We need the bar that a lift-off rear door locates on and latches to. One per machine, 30 a year, indoors.

Datum: the door's centre line, 685 mm above the floor; depths run inward from the wall's outer face.
- Two 14 mm round steel stand-offs on the wall panel carry the bar, at ±224 mm. Their ends are at depth 16.
- Two 8 mm door pins enter at ±110 mm, with 0.5 mm of play all round.
- Two sprung pawls, 20 mm wide, rise behind the bar at ±165 mm. Their front faces are at depth 22.8, their tips 4 mm below the datum. Pressed, they drop 8 mm.
- An M8 proximity switch, nutted on both sides, sits at the centre.
- The door's earth lead ends on the bar.

The frame posts on either side leave 474 mm. Allow for a 100 N pull on the shut door.

The bar must hold two pawls and guide two pins, and everything it needs is a hole or an edge. It is therefore a flat of S235, laser cut to 470 x 20 x 6 mm, which leaves 2 mm at each post. Mild steel welds to the stand-offs and takes the earth stud, and it is coated with the wall panel.

At 6 mm thick its back lies at depth 22, so the pawls have 0.8 mm of play. Its lower edge is 10 mm below the datum. The pawls overlap it by 6 mm, and clear it by 2 mm when pressed.

The pin holes are 9 mm and the switch hole 8.5 mm. A 100 N pull puts 50 N on each pawl, 59 mm from a stand-off, or 2.95 N m. At a pin hole 11 mm of height is left, so the stress is 2,950/(11 x 6²/6) = 45 MPa, far below yield.

The model, in FreeCAD:

```python
"""Door keeper. The origin is on the datum, in the bar's front face at depth 16; y runs inward and z up."""

import FreeCAD as App
import Part
from FreeCAD import Vector

MAIN_L = 1170
PIN_HOLE = 9
PIN_OFF = 110
TUBE = 40
INSET = 16
AXIS = INSET + TUBE / 2  # from the skin to the middle of a tube
BAY_X = 620
GAS_RAIL_L = MAIN_L - AXIS - BAY_X - TUBE
KEEPER_H = 20
KEEPER_T = 6
SWITCH_HOLE = 8.5
PY = Vector(0, 1, 0)
BOTH = (-1, 1)


def drill(shape, d, points, way, depth):
    return shape.cut([Part.makeCylinder(d / 2, depth, p, way) for p in points])


def keeper_bar(length):
    bar = Part.makeBox(length, KEEPER_T, KEEPER_H, Vector(-length / 2, 0, -KEEPER_H / 2))
    return drill(bar, PIN_HOLE, [Vector(s * PIN_OFF, 0, 0) for s in BOTH], PY, KEEPER_T)


bar = keeper_bar(GAS_RAIL_L - 4)
bar = drill(bar, SWITCH_HOLE, [Vector(0, 0, 0)], PY, KEEPER_T)

result = bar
Part.show(result)
```
